This is the body of the electromagnet that frees a motor's spring-closed brake. Radii run from the shaft line, depths from the face toward the armature, angles anticlockwise as seen from the seat's side.

- It sits in a 107 mm bore on a seat 27 mm deep. The seat has 4.5 mm holes at radius 30, at 30, 150 and 270 degrees, for M4 screws that reach 8 mm in, and a 3.2 mm hole at radius 30, 0 degrees, for a 3 mm dowel that is pressed 4.5 mm into this part.
- Coil: radii 34.1 to 44.4, 21.2 mm long. Two 1 mm leads leave forward at radius 48, 79 degrees.
- Six springs, 7.5 mm wide, at radius 28.5, every 60 degrees from 0. They are 16 mm long with the armature 0.15 mm away, and push with 607 N in all.
- Three M4 screws arrive through 7 mm spacers at radius 48, at 30, 150 and 270 degrees, and reach 6.3 mm in.
- A 35 mm bearing passes through.
- 20,000 a year.

The flux has to go round the coil and cross to the armature twice, so this is a thick ring of mild steel with a groove between two poles. It is forged as a ring with the groove's mouth formed, which saves turning it from solid, then machined.

The groove runs from radius 34 to 44.5 and is 22 mm deep, so the coil lies 0.8 mm below the face. The 5 mm floor behind it is this part's narrowest iron: 2π × 34 × 5 = 1,070 mm². The 42 mm bore lets the bearing through.

Spring pockets are 8 mm wide and 15.85 mm deep, the fitted length less the gap. Both poles are ground in one plane, since the gap is only 0.15 mm. M4 threads on both faces take the screws, a reamed hole behind takes the dowel, and a notch 5 mm wide and deep lets the leads out.

The part in CadQuery (millimetres):

```python
"""Brake yoke. The magnet's body; its pole faces lie at z = 0."""

import math
import cadquery as cq

LEAD = 0.5
PITCH = {2: 0.4, 2.5: 0.45, 3: 0.5, 4: 0.7, 5: 0.8, 6: 1}
DRILL_POINT = 140
DOWEL_D = 3
DOWEL_IN = 4.5
DOWEL_FIT = 0.02
DOWEL_DRILL = 2.8
YOKE_SCREW_R, YOKE_SCREW_ANGLE, YOKE_DOWEL_ANGLE = 30, 30, 0
BRAKE_X = 9.5
YOKE_R, YOKE_IN, YOKE_L, YOKE_TAP = 53.5, 21, 27, 9.2
COIL_IN, COIL_OUT, COIL_DEPTH, LEAD_NOTCH = 34, 44.5, 22, 5
AIR_GAP = 0.15
SPACER_R = 48
SPACER_ANGLE = 30
SPRINGS = 6
SPRING_R = 28.5
SPRING_L = 16
POCKET_D = 8


def tan(degrees):
    return math.tan(math.radians(degrees))


def polar(radius, degrees):
    return radius * math.cos(math.radians(degrees)), radius * math.sin(math.radians(degrees))


def circle_of(radius, count, start=0):
    """Evenly spaced points on a circle."""
    return [polar(radius, start + 360 * k / count) for k in range(count)]


def turned(points):
    """A solid of revolution from half a section through the axis, as (radius, z)."""
    return cq.Workplane("XZ").polyline(points).close().revolve(360, (0, 0), (0, 1))


def drill_depth(size, depth):
    """Full-diameter depth of the tap drill under a blind thread."""
    return depth + 2 * PITCH[size]


def drill_tip(diameter):
    return diameter / 2 / tan(DRILL_POINT / 2)


def blind_hole(size, depth, core, floor):
    """From z = 0 downward: a hole of that size, and under it what its drill leaves."""
    return turned([
        (0, 0),
        (size / 2, 0),
        (size / 2, -depth),
        (core / 2, -depth),
        (core / 2, -floor),
        (0, -floor - drill_tip(core)),
    ])


def tapped(size, depth):
    return blind_hole(size, depth, size - PITCH[size], drill_depth(size, depth))


REAM_DEPTH = DOWEL_IN + 0.3
REAM_ROOM = 0.7


def dowel_seat():
    return blind_hole(DOWEL_D - DOWEL_FIT, REAM_DEPTH, DOWEL_DRILL, REAM_DEPTH + REAM_ROOM)


YOKE_DOWEL = polar(YOKE_SCREW_R, YOKE_DOWEL_ANGLE)
FAR = 95  # beyond every corner
SPRING_PLACES, SPACER_PLACES = circle_of(SPRING_R, SPRINGS), circle_of(SPACER_R, 3, SPACER_ANGLE)
POCKET_DEPTH = SPRING_L - AIR_GAP
SPACER_TAP = 7.4
YOKE_PROFILE = [(YOKE_R - LEAD, 0), (YOKE_R - 0.02, LEAD), (YOKE_R - 0.02, YOKE_L - LEAD), (YOKE_R - LEAD, YOKE_L)]
YOKE_HOLE = [(YOKE_IN + 1, 0), (YOKE_IN, 1), (YOKE_IN, YOKE_L)]

coil_groove = cq.Workplane("XY").circle(COIL_OUT).circle(COIL_IN).extrude(COIL_DEPTH)
lead_notch = (
    cq.Workplane("XY")
    .box(LEAD_NOTCH, FAR - (COIL_OUT - 4), LEAD_NOTCH, centered=(True, False, False))
    .translate((BRAKE_X, COIL_OUT - 4, 0))
)
spring_pockets = cq.Workplane("XY").pushPoints(SPRING_PLACES).circle(POCKET_D / 2).extrude(POCKET_DEPTH)

yoke = turned(YOKE_PROFILE + YOKE_HOLE[::-1]).cut(coil_groove).cut(lead_notch).cut(spring_pockets)

spacer_hole = tapped(4, SPACER_TAP).rotate((0, 0, 0), (1, 0, 0), 180)
for x, y in SPACER_PLACES:
    yoke = yoke.cut(spacer_hole.translate((x, y, 0)))

screw_hole = tapped(4, YOKE_TAP)
for x, y in circle_of(YOKE_SCREW_R, 3, YOKE_SCREW_ANGLE):
    yoke = yoke.cut(screw_hole.translate((x, y, YOKE_L)))

yoke = yoke.cut(dowel_seat().translate((*YOKE_DOWEL, YOKE_L)))

result = yoke
```
